This sliding piece carries the foot of a locating pin, takes the return spring and holds the magnet that tells switches where the pin is. Datum: its front face.

- Bore: 25 H7, hard-anodised aluminium, closed at both ends. Trapped air must get past. Stops 95 mm apart, stroke 50 mm.
- Pin: 12.95 mm foot, ending 3 mm behind the datum and centred. An M5 x 20 screw with an 8.8 x 1.6 mm washer, tightened to 10 Nm from behind, needs 9 mm of thread. This piece must be held meanwhile.
- Spring: 20.2 mm outside, 15.8 inside, seated 12 mm behind the datum, 22 to 111 N, to be guided against buckling.
- Magnet: split ring 24.5 x 20.5 x 3 mm, its front 7 mm behind the datum, clear of the bore. No magnetic material round it.
- Loads: 8.4 Nm at the pin's foot, 200 N sideways at the rear end.
- One million strokes; 1,200 pieces a year.

Phosphor bronze runs well on hard-anodised aluminium and leaves the magnet's field alone. The sleeve is turned from bar, with running face and pin seat cut in one chucking so that they share an axis.

The stops fix its length at 95 - 50 = 45 mm. At 24.96 mm it has 0.04 mm play in the bore. Two grooves 0.4 mm deep store grease. The pin's seat is 12.97 mm across and 3 mm deep. The 9 mm floor behind it leaves the screw 20 - 1.6 - 9 = 9.4 mm of thread.

A 21 mm pocket, 33 mm deep, guides the spring and leaves a wall of 2 mm, or 1.6 mm under the grease grooves. The magnet's groove is 3.2 mm wide, and the ring lies 0.23 mm below the running face.

Ahead of it the collar is only 24.5 mm, with flats for a 22 mm spanner, so spanner marks never touch the bore. A 2 mm breather slants 10° through the floor. It starts between washer and spring and passes outside the pin's seat.

CAD program (FreeCAD, mm):

```python
"""Sleeve."""

import FreeCAD as App
import Part
from FreeCAD import Vector

BORE = 25  # H7 when coated
LEAD_IN = 0.5  # chamfer on the rear end, inside and outside
M5_CLEAR = 5.5
GUIDE = 13
SLEEVE_D, SLEEVE_L, SLEEVE_CHAMFER = BORE - 0.04, 45, 1
COLLAR_D = BORE - 0.5  # ahead of the magnet; clear of the bore, so a spanner's marks do no harm
FLATS, FLATS_L = 22, 6  # a 22 spanner holds the collar while the pin screw is turned
SEAT_D, SEAT_DEPTH = GUIDE - 0.03, 3  # centres the pin's foot
SLEEVE_FLOOR = 12
POCKET = 21  # guides the spring
GROOVE_Z, GROOVE_W = 7, 3.2  # the magnet ends its travel under a switch at each end of the stroke
MAGNET_BORE = 20.5
GREASE_Z, GREASE_W, GREASE_DEPTH = (17, 32), 3, 0.4  # packed with PTFE grease, which also coats bore and spring
BREATHER_D = 2  # passes the air through the sleeve and damps its return, so the housing is shut against dirt
BREATHER_X, BREATHER_ANGLE = 6.75, 10  # it leaves the floor between washer and spring, and slants past the pin's seat


def ring(z, width, inner_d):
    """A groove's tool, from the inner diameter out to the bore."""
    outer = Part.makeCylinder(BORE / 2, width, Vector(0, 0, z))
    return outer.cut(Part.makeCylinder(inner_d / 2, width, Vector(0, 0, z)))


def edges_at(shape, z):
    """The circular edges around the axis at height z."""
    return [e for e in shape.Edges if len(e.Vertexes) == 1 and abs(e.CenterOfMass.z - z) < 1e-4]


flats = [
    Part.makeBox(BORE, BORE, FLATS_L, Vector(-BORE / 2, y, 0))
    for y in (FLATS / 2, -FLATS / 2 - BORE)
]
breather = Part.makeCylinder(BREATHER_D / 2, SLEEVE_L, Vector(0, 0, -SLEEVE_L / 2))
breather.Placement = App.Placement(
    Vector(BREATHER_X, 0, SLEEVE_FLOOR), App.Rotation(Vector(0, 1, 0), -BREATHER_ANGLE)
)

collar = Part.makeCylinder(COLLAR_D / 2, GROOVE_Z)
collar = collar.makeChamfer(SLEEVE_CHAMFER, edges_at(collar, 0))
for flat in flats:
    collar = collar.cut(flat)

sleeve = collar.fuse(Part.makeCylinder(SLEEVE_D / 2, SLEEVE_L - GROOVE_Z, Vector(0, 0, GROOVE_Z)))
sleeve = sleeve.cut(Part.makeCylinder(M5_CLEAR / 2, SLEEVE_L))
sleeve = sleeve.cut(Part.makeCylinder(SEAT_D / 2, SEAT_DEPTH))
sleeve = sleeve.cut(Part.makeCylinder(POCKET / 2, SLEEVE_L - SLEEVE_FLOOR, Vector(0, 0, SLEEVE_FLOOR)))
sleeve = sleeve.makeChamfer(LEAD_IN, edges_at(sleeve, SLEEVE_L))
sleeve = sleeve.cut(ring(GROOVE_Z, GROOVE_W, MAGNET_BORE))
for z in GREASE_Z:
    sleeve = sleeve.cut(ring(z, GREASE_W, SLEEVE_D - 2 * GREASE_DEPTH))

result = sleeve.cut(breather).removeSplitter()
Part.show(result)
```
